Four of these stand under the steel floor of a laboratory centrifuge, so 16,000 are needed a year.

- The machine weighs 76 N, shared about equally, and shakes a little as it runs up through 450 to 750 rpm.
- It must not creep or scratch on a smooth bench.
- The floor is 2 mm sheet with a 4.5 mm hole for each foot, and is open from above during assembly.
- Studs with nuts hang 8 mm below the floor, and air enters through it: hold it at least 12 mm above the bench.
- No metal may touch the bench.
- Indoors, 5 to 40 °C.

Grip and a soft tread call for rubber, and a plain round shape can be pressed from a charge of natural rubber without slides.

The foot is 15 mm high, which leaves 7 mm under the hanging studs. It widens from 22 mm at the bench to 26 mm at the floor, so it stands steadily and leaves the mould easily.

An M4 screw goes up through a 4.3 mm hole. A well 10 mm deep from below takes the screw's head and a washer, and leaves a 5 mm web for them to clamp. The head ends about 6 mm above the bench, so metal can't touch it.

The tread's outer edge is rounded by 1.5 mm, so each foot carries its 19 N on a flat ring between 12 and 19.4 mm across, about 180 mm²: 0.1 MPa, which is light for rubber.

The model, in FreeCAD:

```python
"""Foot."""

import math

import FreeCAD as App
import Part
from FreeCAD import Vector

BOTTOM = 15
FOOT_D = 26
FOOT_WEB = 5


def outline(*corners):
    """A polygon; a third number rounds its corner."""
    points = [Vector(c[0], 0, c[1]) for c in corners]
    rounded = []
    for i, (x, z, *radius) in enumerate(corners):
        p = points[i]
        if not radius:
            rounded.append((p,))
            continue
        r = radius[0]
        u = (points[i - 1] - p).normalize()
        v = (points[(i + 1) % len(points)] - p).normalize()
        half = u.getAngle(v) / 2
        tangent = r / math.tan(half)
        middle = p + (u + v).normalize() * (r / math.sin(half) - r)
        rounded.append((p + u * tangent, middle, p + v * tangent))
    edges = []
    for i, corner in enumerate(rounded):
        edges.append(Part.LineSegment(rounded[i - 1][-1], corner[0]).toShape())
        if len(corner) == 3:
            edges.append(Part.Arc(*corner).toShape())
    return Part.Face(Part.Wire(edges))


def turned(*corners):
    """A half section of (r, z) corners, revolved about z."""
    return outline(*corners).revolve(Vector(0, 0, 0), Vector(0, 0, 1), 360)


web = BOTTOM - FOOT_WEB

result = turned((6, 0), (FOOT_D / 2 - 2, 0, 1.5), (FOOT_D / 2, BOTTOM), (2.15, BOTTOM), (2.15, web), (5.5, web, 0.5))
Part.show(result)
```
